This part covers the valve plate of a single-cylinder pump and keeps intake air on the left apart from compressed air on the right. Datum: the plate's top face, on the cylinder's axis; y runs back.
- Plate 100 × 78 mm. Rubber seal in a groove up to 3 mm wide, its centre line at x ±46, y ±35 with the corners cut off by 11.5 mm, and a crossbar at x = 0.
- Four M5 screws at (±44.5, ±33), 2 kN each. Keep a 6 mm radius free round each for screw heads and handle feet.
- Intake port, 6 mm, at (−12, 20). The discharge valve stands 2.3 mm proud at x 9 to 21, y −26 to 5.
- R1/4 fittings, entering 9.7 mm: intake at (−50, 0), discharge at (50, 0), relief valve at the rear at (18.7, 39), all 13 mm up.
- 7.5 bar on the right, near-vacuum on the left; drips from hoses.
- 10,000 a year.

Two closed chambers, a flat seal face and side ports suit a die casting in A380. The chambers open downwards with 4° of taper, so plain cores form them. Only the bottom face is milled, the four screw holes drilled and the three ports tapped; powder paint keeps off the drips.

On the right, 7.5 bar over about 3,090 mm² inside the seal lifts with 2.3 kN. I arch each roof in both directions, so its 3 mm wall carries much of that as tension. The flange is 5.5 mm thick under the screws. Between the domes the crossbar of the seal needs firm backing, so the dividing wall is 12 mm wide at its foot, and two bridges tie the domes together above it.

A 1/4 inch thread needs more metal than a 3 mm wall, so each port has a boss of 10.4 mm radius that runs down into the flange. There are six bosses, three of them left blind. The whole head stands 24 mm high.

The part in FreeCAD (millimetres):

```python
"""Head."""

import math
import FreeCAD as App
import Part
from FreeCAD import Vector

X, Y, Z = Vector(1, 0, 0), Vector(0, 1, 0), Vector(0, 0, 1)

STOCK = 0.4
R14 = (13.157, 1.337)  # ISO 7-1 pipe thread 1/4; the fittings taper, and are sealed and locked with compound
TOWER_W = 100
TOWER_L = 78
SCREW_X = 44.5
SCREW_Y = 33
SEAL_X = 46
SEAL_Y = 35
SEAL_CORNER = 11.5
FLANGE_T, DOME_X, HEAD_H, HEAD_WALL = 5.5, 18.7, 24, 3
PORT_Z, PORT_R, PORT_DRAFT = 13, 10.4, 7
DOME_ARCHES = [(X, 48, 23), (Y, 35, 23.2)]  # axis, radius, top


def shape(origin, x_dir, y_dir, corners, draw=0):
    """A flat outline on a plane, from corners (u, v) or (u, v, radius).

    With draw, an outline of round corners is drawn in by that much.
    """
    points = [origin + x_dir * c[0] + y_dir * c[1] for c in corners]
    runs = []
    for i, (point, corner) in enumerate(zip(points, corners)):
        if len(corner) < 3:
            runs.append([point])
            continue
        radius = corner[2]
        back = (points[i - 1] - point).normalize()
        ahead = (points[(i + 1) % len(points)] - point).normalize()
        half = back.getAngle(ahead) / 2
        inward = (back + ahead).normalize()
        centre = point + inward * (radius / math.sin(half))
        reach = radius / math.tan(half)
        arc = (point + back * reach, centre - inward * radius, point + ahead * reach)
        runs.append([centre + (p - centre) * (1 - draw / radius) for p in arc])

    edges = []
    for i, run in enumerate(runs):
        edges.append(Part.makeLine(runs[i - 1][-1], run[0]))
        if len(run) == 3:
            edges.append(Part.Arc(*run).toShape())
    return Part.Wire(edges)


def drafted(corners, z, height, taper):
    """An upright body from round corners, narrowing upward by taper degrees."""
    draw = height * math.tan(math.radians(taper))
    lower = shape(Vector(0, 0, z), X, Y, corners)
    upper = shape(Vector(0, 0, z + height), X, Y, corners, draw)
    return Part.makeLoft([lower, upper], True, True)


def oblong(u0, v0, u1, v1, *radius):
    return [(u, v, *radius) for u, v in ((u0, v0), (u1, v0), (u1, v1), (u0, v1))]


def spun(*corners, at=Vector(0, 0, 0), along=Z):
    """A round body from corners (radius, height) about an axis."""
    section = Part.Face(shape(Vector(0, 0, 0), X, Z, corners))
    body = section.revolve(Vector(0, 0, 0), Z, 360)
    body.Placement = App.Placement(at, App.Rotation(Z, along))
    return body


def drilled(at, along, d, pitch, depth, thread=0):
    """A hole with a drill's point; with a pitch, tapped to the depth of thread."""
    r = round((d - 1.25 * pitch) * 20) / 20 / 2
    point = r / math.tan(math.radians(59))
    mouth = [(d / 2, -1), (d / 2, thread), (r, thread)] if pitch else [(r, -1)]
    return spun((0, -1), *mouth, (r, depth), (0, depth + point), at=at, along=along)


def above(z):
    return Part.makeBox(2 * TOWER_W, 2 * TOWER_L, 2 * HEAD_H, Vector(-TOWER_W, -TOWER_L, z))


SIDES = (1, -1)
CORNERS = [(sx * SCREW_X, sy * SCREW_Y) for sy in (-1, 1) for sx in (-1, 1)]


def chamber(inset, radius):
    """One half of the head seal's centre line, drawn in by inset."""
    x, y, corner = SEAL_X - inset, SEAL_Y - inset, SEAL_CORNER - 0.586 * inset
    points = [(inset, -y), (x - corner, -y), (x, corner - y), (x, y - corner), (x - corner, y), (inset, y)]
    return [(u, v, radius) for u, v in points]


HEAD_PORTS = [(Vector(side * TOWER_W / 2, 0, PORT_Z), Vector(-side, 0, 0)) for side in SIDES] + [
    (Vector(side * DOME_X, end * TOWER_L / 2, PORT_Z), Vector(0, -end, 0)) for end in SIDES for side in SIDES
]
OPEN_PORTS = 3  # intake, discharge and relief valve; the others stay blind


def dome(inset):
    """Two arches that cross, and meet in a ridge from the crown to each corner screw."""
    long, short = (
        Part.makeCylinder(r - inset, 100, Vector(DOME_X, 0, top - r) - axis * 50, axis)
        for axis, r, top in DOME_ARCHES
    )
    return long.common(short)


def port_boss(at, along):
    base, side = Vector(at.x, at.y, 0), Z.cross(along)
    lean = math.radians(PORT_DRAFT)
    foot = PORT_R / math.cos(lean) + (PORT_Z + STOCK) * math.tan(lean)
    u, v = PORT_R * math.cos(lean), PORT_Z + PORT_R * math.sin(lean)
    a, b, c, top, d = (
        base + side * p + Z * q
        for p, q in ((-foot, -STOCK), (foot, -STOCK), (u, v), (0, PORT_Z + PORT_R), (-u, v))
    )
    outline = Part.Wire([Part.makeLine(a, b), Part.makeLine(b, c), Part.Arc(c, top, d).toShape(), Part.makeLine(d, a)])
    length = at.distanceToPoint(Vector(DOME_X, 0, PORT_Z)) - 3
    boss = Part.Face(outline).extrude(along * length)
    front = min(boss.Faces, key=lambda face: face.CenterOfMass.distanceToPoint(at))
    return boss.makeFillet(1.2, [edge for edge in front.Edges if edge.BoundBox.ZMax > 0])


right = [(at, along) for at, along in HEAD_PORTS if at.x > 0]

middle = shape(Vector(0, -TOWER_L, 0), X, Z, [(-1, -2), (5.8, -2), (8.6, HEAD_H), (-1, HEAD_H)])
room = (
    drafted(chamber(HEAD_WALL, 4), -1, HEAD_H, 4)
    .common(dome(HEAD_WALL))
    .cut(Part.Face(middle).extrude(Y * (2 * TOWER_L)))
)
draw = (HEAD_H + 2) * math.tan(math.radians(2))
for at, along in right:  # metal round each port
    corners = oblong(-5, -9.8, 13.5, 9.8, 3)
    upper = shape(Vector(at.x, at.y, HEAD_H), along, Z.cross(along), corners)
    lower = shape(Vector(at.x, at.y, -2), along, Z.cross(along), corners, draw)
    room = room.cut(Part.makeLoft([lower, upper], True, True))
room = room.cut(Part.makeCone(9, 10, 7, Vector(DOME_X, 0, HEAD_H - 7)))

east, north, south = (port_boss(at, along) for at, along in right)
bosses = east.fuse(north).fuse(south)

block = drafted(oblong(2.8, 0.1 - TOWER_L / 2, TOWER_W / 2 - 0.1, TOWER_L / 2 - 0.1, 4), 0, HEAD_H, 7)
crown = dome(0).common(block)
for y in (-SCREW_Y, SCREW_Y):
    crown = crown.cut(Part.makeCone(6.5, 8.6, HEAD_H, Vector(SCREW_X, y, 0)))


def screw_rim(edge):
    """The upper rim of a corner screw's recess."""
    c = edge.CenterOfMass
    return c.x > 34 and abs(c.y) > 22 and c.z > FLANGE_T


crown = crown.makeFillet(1.2, [edge for edge in crown.Edges if screw_rim(edge)])


def valley(edge):
    """An edge where a port boss meets the crown, outside the collar."""
    p = edge.valueAt(edge.getParameterByLength(edge.Length / 2))
    if p.z <= FLANGE_T or math.hypot(p.x - DOME_X, p.y) < 9.9:
        return False
    spot = Part.Vertex(p)
    return all(body.distToShape(spot)[0] < 0.01 for body in (crown, bosses))


# valleys blended between crown and flange
head = (
    crown.fuse(bosses)
    .cut(Part.makeCylinder(9.8, HEAD_H - 15, Vector(DOME_X, 0, 15)))
    .common(above(FLANGE_T - 0.1))
)
head = head.makeFillet(1.5, [edge for edge in head.Edges if valley(edge)])
head = (
    head.fuse(bosses)
    .fuse(spun((0, 15), (10.9, 15), (10.3, HEAD_H, 1), (0, HEAD_H), at=Vector(DOME_X, 0, 0)))
    .cut(
        spun(
            (0, HEAD_H - 4), (6.3, HEAD_H - 4, 1), (6.6, HEAD_H - 0.7), (7.3, HEAD_H), (0, HEAD_H),
            at=Vector(DOME_X, 0, 0),
        )
    )
)
head = head.fuse(head.mirror(Vector(0, 0, 0), X))

for y in (-15, 15):  # bridges between the domes
    bridge = shape(Vector(-7.5, 0, 0), Y, Z, [(y - 4, 1), (y + 4, 1), (y + 2.5, 19, 2), (y - 2.5, 19, 2)])
    head = head.fuse(Part.Face(bridge).extrude(X * 15))

flange = drafted(
    oblong(-TOWER_W / 2, -TOWER_L / 2, TOWER_W / 2, TOWER_L / 2, 4.5), -STOCK, FLANGE_T + STOCK, 2
)
head = head.fuse(flange).cut(room).cut(room.mirror(Vector(0, 0, 0), X))

for k, (at, along) in enumerate(HEAD_PORTS):
    if k < OPEN_PORTS:
        mouth = [(5.6, -1), (5.1, 10.5), (0, 10.5)]
    else:
        mouth = [(8.2, -1), (6.7, 0.5), (6.4, 5.5), (4.8, 6), (4.5, 10.5), (0, 10.5)]
    head = head.cut(spun((0, -1), *mouth, at=at, along=along))

head = head.common(above(0))
for at, along in HEAD_PORTS[:OPEN_PORTS]:
    head = head.cut(drilled(at, along, *R14, 15, 12))
for x, y in CORNERS:
    head = head.cut(drilled(Vector(x, y, 0), Z, 5.5, 0, FLANGE_T + 1))

result = head.removeSplitter()
Part.show(result)
```
